Fingers turn a compass's dial by this part, which also closes the top of its clear, oil-filled acrylic capsule and lets the needle be seen. The datum is the cup's rim: the cup is 39.7 mm inside there and 42.2 mm outside at its flange, 7.7 mm below, and carries a 0.3 mm weld ridge on the rim; a fixed ring of 46 mm bore surrounds it up to 4.7 mm below the rim, and a mirror closes to 2.3 mm above it. The capsule is filled under vacuum after closing, through an opening here for a 1.5 mm plug; it must hold 0.6 bar, pass on 0.09 N m from gloved fingers, and work from -20 to +50 °C, at 100,000 a year.

Cover and grip can be one moulding, which saves a part and a joint. It is clear acrylic, like the cup, so that the two weld.

The top is 1.5 mm thick, which leaves 0.8 mm under the mirror. At 0.6 bar it sees about 0.75 x 0.06 x 19.8² / 1.5² = 8 MPa. A skirt goes down over the cup with 0.15 mm of play a side, centres the cover for welding, and ends 0.4 mm above the flange.

Outside it measures 45.3 mm, 0.35 mm clear of the fixed ring. For grip there are 72 flutes, 5.5 mm long, all above that ring. They run out through the top and widen upward, so the part leaves a straight-pull mould.

The filling port is 1.55 mm across, which gives the plug 0.05 mm of room for solvent. It lies 18.5 mm from the axis, just inside the cup's wall and away from the needle's centre.

CAD program (CadQuery, mm):

```python
"""Bezel. The capsule's cover and grip in one. It is welded on dry; then the capsule is filled under vacuum through the port, and plugged at 20 C.

z = 0 lies 10 mm below the cup's rim, and z points up, toward the mirror.
"""

from math import radians, tan
import cadquery as cq

draft = 1
flange_top = 2.3
cup_d = 42.2
cup_top = 10
skirt_play = 0.15
hem_gap = 0.4
port_r = 18.5
port_d = 1.55
bezel_d, bezel_top = 45.3, 11.5
flutes, flute_d, flute_l = 72, 1.2, 5.5  # grip


def lean(height):
    return height * tan(radians(draft))


# 9 ml of degassed 6 cP white oil settle the needle in about 3 s; the oil is not drawn
r, bore, hem = bezel_d / 2, cup_d / 2 + skirt_play, flange_top + hem_gap
bezel = (
    cq.Workplane("XZ")
    .polyline([(0, cup_top), (bore - lean(cup_top - hem), cup_top), (bore, hem), (r, hem),
               (r - lean(bezel_top - hem), bezel_top - 0.5), (r - 0.7, bezel_top), (0, bezel_top)])
    .close()
    .revolve(360, (0, 0, 0), (0, 1, 0))
)

flute = cq.Solid.makeCone(flute_d / 2 - 0.1, flute_d / 2 + 0.1, flute_l)
grip = (
    cq.Workplane("XY", origin=(0, 0, bezel_top - flute_l))
    .polarArray(r + 0.2, 0, 360, flutes)
    .eachpoint(lambda loc: flute.moved(loc), useLocalCoordinates=True)
)
bezel = bezel.cut(grip)

bezel = bezel.faces(">Z").workplane(origin=(0, -port_r, bezel_top)).hole(port_d)

result = bezel
```
